Background: a 0.73 kg racing quadcopter lands, often hard, on a foot under each motor.

The foot must:
- lie against the flat underside of a 5 mm thick arm, inside a 28 mm circle round the motor axis;
- be held by the motor's own four M3 x 10 button screws on a 16 mm circle (heads 5.7 mm across, 1.65 mm high), which pass through foot and arm into motor threads 3.5 mm deep;
- leave the centre open, since the arm has a 7 mm hole there;
- keep the screw heads off the ground, and stand at least 4.5 mm high, because the belly hangs 3 mm below the arms;
- survive a 10 g landing on one foot, about 72 N, on concrete;
- be cheap to replace. 2,000 a year, plus spares.

Screw length fixes the floor under the heads. With 2 mm there and 5 mm of arm, an M3 x 10 screw engages 3 mm and stops 0.5 mm short of the end of the motor's thread. At a height of 5 mm the heads sit 1.35 mm above the ground.

I mould it in PA6-GF30, which wears well and creeps less under a screw head than plain nylon. The sides draft 3 degrees from a diameter of 23 mm. The four recesses for the heads are 6.6 mm wide and run out through the rim, so they pull straight from the mould and grit can escape. What remains between them is four broad pads; 72 N over them is under 1 MPa.

Those pads would be 5 mm thick, so a 3 mm pocket from the arm side cores each one and limits sinking. The ground edge is rounded to 0.8 mm.

The part in CadQuery (millimetres):

```python
"""Skid. Its face against the arm is z = 0; the screw heads lie in four open recesses."""

from math import cos, hypot, radians, sin
import cadquery as cq

M3_CLEAR = 3.2
SKID_H = 5
MOTOR_PCD, SHAFT_RELIEF = 16, 7  # standard 16 x 16 motor foot
SKID_D, SKID_DRAFT, SKID_EDGE = 23, 3, 0.8
SKID_FLOOR, SKID_RECESS = 2, 6.6  # the motor screws engage 3 mm and stop 0.5 short of the thread's end
SKID_POCKET_D, SKID_POCKET_R, SKID_POCKET_H, SKID_CORNER = 3, 8.2, 3, 0.4


def polar(r, angle):
    return r * cos(radians(angle)), r * sin(radians(angle))


MOTOR_HOLES = [polar(MOTOR_PCD / 2, 45 + 90 * k) for k in range(4)]

skid = (
    cq.Workplane("XY")
    .circle(SKID_D / 2)
    .extrude(-SKID_H, taper=SKID_DRAFT)
    .faces("<Z")
    .edges()
    .fillet(SKID_EDGE)
    .copyWorkplane(cq.Workplane("XY", origin=(0, 0, -SKID_FLOOR)))
    .polarArray(MOTOR_PCD, 45, 360, 4)
    .slot2D(MOTOR_PCD + SKID_RECESS, SKID_RECESS)
    .cutBlind(-SKID_H, taper=-SKID_DRAFT)
    .copyWorkplane(cq.Workplane("XY"))
    .pushPoints([(0, 0)])
    .circle(SHAFT_RELIEF / 2)
    .cutBlind(-SKID_H, taper=-1)
    .polarArray(SKID_POCKET_R, 0, 360, 4)
    .circle(SKID_POCKET_D / 2)
    .cutBlind(-SKID_POCKET_H, taper=SKID_DRAFT)
)

floors = skid.faces("|Z").filter(lambda f: -SKID_POCKET_H - 0.1 < f.Center().z < -SKID_FLOOR + 0.1)
skid = (
    floors.edges()
    .filter(lambda e: hypot(e.positionAt(0.5).x, e.positionAt(0.5).y) < SKID_D / 2 - 0.5)
    .fillet(SKID_CORNER)
    .copyWorkplane(cq.Workplane("XY"))
    .pushPoints(MOTOR_HOLES)
    .hole(M3_CLEAR + 0.2)
)

result = skid
```
